The 8 mm cable of a pool robot passes lengthwise through an egg-shaped float made of two snapped shells that fill with water, so this part inside them must give the lift: at least 0.7 N, down to 5 m depth. Around the cable's axis the shells leave a radius of 23.4 mm at their hooks and 21.3 mm at 36.5 mm from the middle, and their inner posts are 74 mm apart along the cable. It is fitted after the cable has its plugs on, by hand and without glue, 60,000 times a year.

Lift has to come from something that can't flood, so I use closed-cell foam, expanded to shape in a shut mould.

A plain cylinder is the simplest shape, though a barrel could fill the room better: 41 mm across and 73 mm long, which clears the hooks by 2.9 mm and the shells by 0.8 mm at its ends, and just fits between the posts. With an 8 mm bore for the cable and the slit taken off, about 89 cm³ is left. That displaces 0.87 N of water, and the foam itself weighs only a few grams. How much it shrinks at 5 m is to be tested.

The plugs are too large for the bore, so the core goes on from the side. A slit runs its whole length, 2.4 mm wide at the cable and 4 mm at the surface, and the foam opens to let the cable in. The closed shells then hold it, with no glue.

The model, in build123d:

```python
"""Float core. The shells flood, so foam gives the lift. It is slit, to go over the cable"""

import math
from build123d import *

ADD = Mode.ADD
CUT = Mode.SUBTRACT
DRAFT = 0.6
CABLE_D = 8
BUOY_CORE = (41, 73)


def level(z):
    return Plane.XY.offset(z)


def lean(length, draft=DRAFT):
    return abs(length) * math.tan(math.radians(draft))


def outline(corners, grow=0):
    """A closed wire through corners (u, v) or (u, v, radius), grown outward."""
    spots = [Vector(*c[:2]) for c in corners]
    turn = math.copysign(1, sum(a.cross(b).Z for a, b in zip(spots, spots[1:] + spots[:1])))
    ends = []
    for k, spot in enumerate(spots):
        a, b = (spot - spots[k - 1]).normalized(), (spots[(k + 1) % len(spots)] - spot).normalized()
        spot += Vector(a.Y + b.Y, -a.X - b.X) * (turn * grow / (1 + a.dot(b)))
        if len(corners[k]) < 3 or not corners[k][2]:
            ends.append((spot,))
            continue
        radius = max(corners[k][2] + grow * turn * math.copysign(1, a.cross(b).Z), 0.3)
        half = math.acos(a.dot(b)) / 2
        ends.append((spot - a * radius * math.tan(half), spot + (b - a).normalized() * radius * (1 / math.cos(half) - 1), spot + b * radius * math.tan(half)))
    edges = []
    for here, there in zip(ends, ends[1:] + ends[:1]):
        if len(here) == 3:
            edges.append(Edge.make_three_point_arc(*here))
        if (there[0] - here[-1]).length > 1e-5:
            edges.append(Edge.make_line(here[-1], there[0]))
    return Wire(edges)


def rect(u0, u1, v0, v1, radius=0):
    return [(u0, v0, radius), (u1, v0, radius), (u1, v1, radius), (u0, v1, radius)]


def prism(plane, corners, length, draft=0, grow=0):
    """An outline drawn along the plane's normal (against it, if length is negative), which narrows by the draft."""
    start = plane * outline(corners, grow)
    if not draft:
        return Solid.extrude(Face(start), plane.z_dir * length)
    return Solid.make_loft([start, plane.offset(length) * outline(corners, grow - lean(length, draft))], ruled=True)


def pad(plane, corners, length, draft=0, grow=0, mode=ADD):
    add(prism(plane, corners, length, draft, grow), mode=mode)


def pocket(plane, corners, length, draft=0, grow=0):
    pad(plane, corners, length, draft, grow, CUT)


def turned(corners, mode=ADD):
    """Revolves an outline (radius, z) about z."""
    revolve(Face(Plane.XZ * outline(corners)), Axis.Z, mode=mode)


d, length = BUOY_CORE
with BuildPart() as core:
    turned(rect(CABLE_D / 2, d / 2, -length / 2, length / 2))
    pocket(level(-length / 2), [(0, -1), (d, -3), (d, 3), (0, 1)], length)

result = core.part
```
